Where an arm of a drone leaves the electronics cover, rain must not run in along the arm's root, a milled block 34 mm wide and 42 mm high that stands on a deck. The cover is lowered over it with a notch that leaves 2.2 mm at both sides and on top; its 2 mm wall leans and turns a corner there, so that its outer face lies between 19 and 30 mm behind the root's outer end. The root's top has a pocket 28 mm wide and 5.5 mm deep, from 4 to 42 mm behind that end, which would let water through; the seal goes on after the arm is bolted down, and 240 a year are wanted.

The gap is wide and uneven, and the cover comes off for service, so a soft closed-cell foam fits better than a moulded lip. It is laser-cut from a 15 mm slab, with no tool to pay for.

The shape is an upside-down U. It is open at the deck because the arm is already bolted there, so the seal is pushed on from above and glued. Its walls are 3 mm thick, and the 2.2 mm gap squeezes them by 27%. A tongue of 28 × 5.5 mm hangs from the top and fills the pocket. Over it the foam is 8.5 mm deep, and the same 0.8 mm squeezes it by only 9%: the gap is still closed there, but with less pressure than elsewhere, so this is the seal's weakest place.

Along the arm it is 15 mm long, from 18 to 33 mm behind the root's end. With its lean, its corner and its thickness the wall takes up nearly all of that, so the seal must be placed with care.

CAD program (OpenSCAD, mm):

```openscad
// Root seal. Sits over a rear arm's root, with a tongue in its pocket; z runs out along the arm
// from 33 mm behind the root's end, and y up from the root's mid-height.

$fn = 96;

ROOT_SEAL_L = 15;
ROOT_SEAL_T = 3;
ROOT_W = 34;
ROOT_H = 42;
ROOT_POCKETS = [[-67, -4, 15], [-42, -4, 28]];
ROOT_POCKET_DEPTH = 5.5;

eps = 0.01;

module seal() {
    tongue_w = ROOT_POCKETS[1][2];

    linear_extrude(ROOT_SEAL_L) {
        difference() {
            translate([0, ROOT_SEAL_T / 2])
                square([ROOT_W + 2 * ROOT_SEAL_T, ROOT_H + ROOT_SEAL_T], center = true);
            translate([-ROOT_W / 2, -ROOT_H / 2 - eps])
                square([ROOT_W, ROOT_H + eps]);
        }
        translate([-tongue_w / 2, ROOT_H / 2 - ROOT_POCKET_DEPTH])
            square([tongue_w, ROOT_POCKET_DEPTH + eps]);
    }
}

seal();
```
